- Turns a gear motor's rotation into the 3 mm stroke of a robot's vibrating mop.
- Datum: motor shaft axis, heights from the floor.
- Shaft: 4 mm, pointing down, with a flat 1.5 mm from the axis; it ends at z 7.3.
- Ball bearing on the eccentric: 10 × 19 × 5, z 8 to 13. Its outer ring rolls in the mop carrier's slot.
- The motor's plate lies above, at z 13.5; nothing else keeps the bearing from dropping.
- 480 rpm; 0.04 N m, 0.12 at most.
- Splashes of water.
- 300,000 a year, pushed on by hand or press.

Half the stroke is the throw, so the bearing's seat sits 1.5 mm off the shaft. The seat is 10.04 mm across, a light press in the bearing, with a chamfer to start it. A flange 12 mm wide and 1 mm thick carries the inner ring from below, and the motor's plate shuts it in from above.

Acetal takes a press fit without cracking and doesn't mind water. The piece is injection moulded, with seat and bore in one mould half, so they stay true to each other.

The bore is a D of 3.92 mm for a tight fit. At 0.12 N m half the flat takes about 136 N over 1.3 × 5.7 mm, or 18 MPa on average and about twice that at the flat's edge, which acetal bears as a peak.

The offset makes one side 5 mm thick and the other 1.6. A small pocket in the thick side leaves walls of 1.7 mm toward the bore and the seat, but up to 3.7 mm stays solid at either side of it. So the seat sinks less, though not evenly: measure its roundness on the first mouldings, and if the bearing sits loose, cut the mould deeper where the seat has sunk, by as much as it lacks. A wider pocket wouldn't reach the solid spots, and its corners would thin the wall under the seat.

The model, in build123d:

```python
"""Eccentric. Sits on the gear motor's 4 mm D shaft, and carries a ball bearing on its flange"""

from build123d import *

ADD, CUT, KEEP = Mode.ADD, Mode.SUBTRACT, Mode.INTERSECT
TANK_Z = 13.5
THROW = 1.5
CRANK_BEARING, CRANK_BEARING_Z = (10, 19, 5), 8  # 6800, sealed


def rect(x0, x1, y0, y1, r=0):
    with BuildSketch() as sketch:
        with Locations(((x0 + x1) / 2, (y0 + y1) / 2)):
            Rectangle(abs(x1 - x0), abs(y1 - y0))
        if r:
            fillet(sketch.vertices(), r)
    return sketch.sketch


def pad(at, length, width, r=0, turn=0):
    return Pos(*at) * Rot(0, 0, turn) * rect(-length / 2, length / 2, -width / 2, width / 2, r)


def outline(points, r=0, grow=0):
    """A polygon, moved out by grow, with rounded corners."""
    turn = sum(a[0] * b[1] - a[1] * b[0] for a, b in zip(points, [*points[1:], points[0]]))
    with BuildSketch() as sketch:
        Polygon(*(points if turn > 0 else points[::-1]), align=None)
        if grow:
            offset(amount=grow, kind=Kind.INTERSECTION)
        if r:
            fillet(sketch.vertices(), r)
    return sketch.sketch


def discs(d, *spots):
    with BuildSketch() as sketch:
        with Locations(*(spots or [(0, 0)])):
            Circle(d / 2)
    return sketch.sketch


def prism(sketches, z0, z1, taper=0, mode=ADD, plane=Plane.XY):
    """Extrudes from z0 to z1 along the plane's normal; with a taper it narrows on the way."""
    way = plane.z_dir * (1 if z1 > z0 else -1)
    neutral, solids = Plane(plane.origin + plane.z_dir * z0, z_dir=way), []
    for sketch in sketches if isinstance(sketches, list) else [sketches]:
        for face in (plane.offset(z0) * sketch).faces():
            solid = Solid.extrude(face, way * abs(z1 - z0))
            walls = [wall for wall in solid.faces() if abs(wall.normal_at().dot(way)) < 1e-6]
            solids.append(solid.draft(walls, neutral, taper) if taper else solid)
    add(solids, mode=mode)


def turned(section, spots=((0, 0),), mode=ADD):
    """Revolves a section, or its corners (r, z), about the upright through each spot."""
    with BuildPart() as tool:
        revolve(Plane.XZ * (outline(section) if isinstance(section, list) else section), Axis.Z)
    add([Pos(*spot) * tool.part for spot in spots], mode=mode)


z, (bore, _, width) = CRANK_BEARING_Z, CRANK_BEARING
with BuildPart() as part:
    turned([(0, z - 1), (bore / 2 + 1, z - 1), (bore / 2 + 1, z), (bore / 2 + 0.02, z), (bore / 2 + 0.02, z + width - 0.3), (bore / 2 - 0.3, z + width), (0, z + width)], [(0, THROW)])
    with BuildPart(mode=CUT):
        prism(discs(3.92), z - 1, TANK_Z)
        prism(rect(-3, 3, -3, 1.47), z - 1, TANK_Z, mode=KEEP)
    prism(pad((0, 4), 3.6, 1.6, 0.7), z - 1, z + 3, mode=CUT)

result = part.part
```
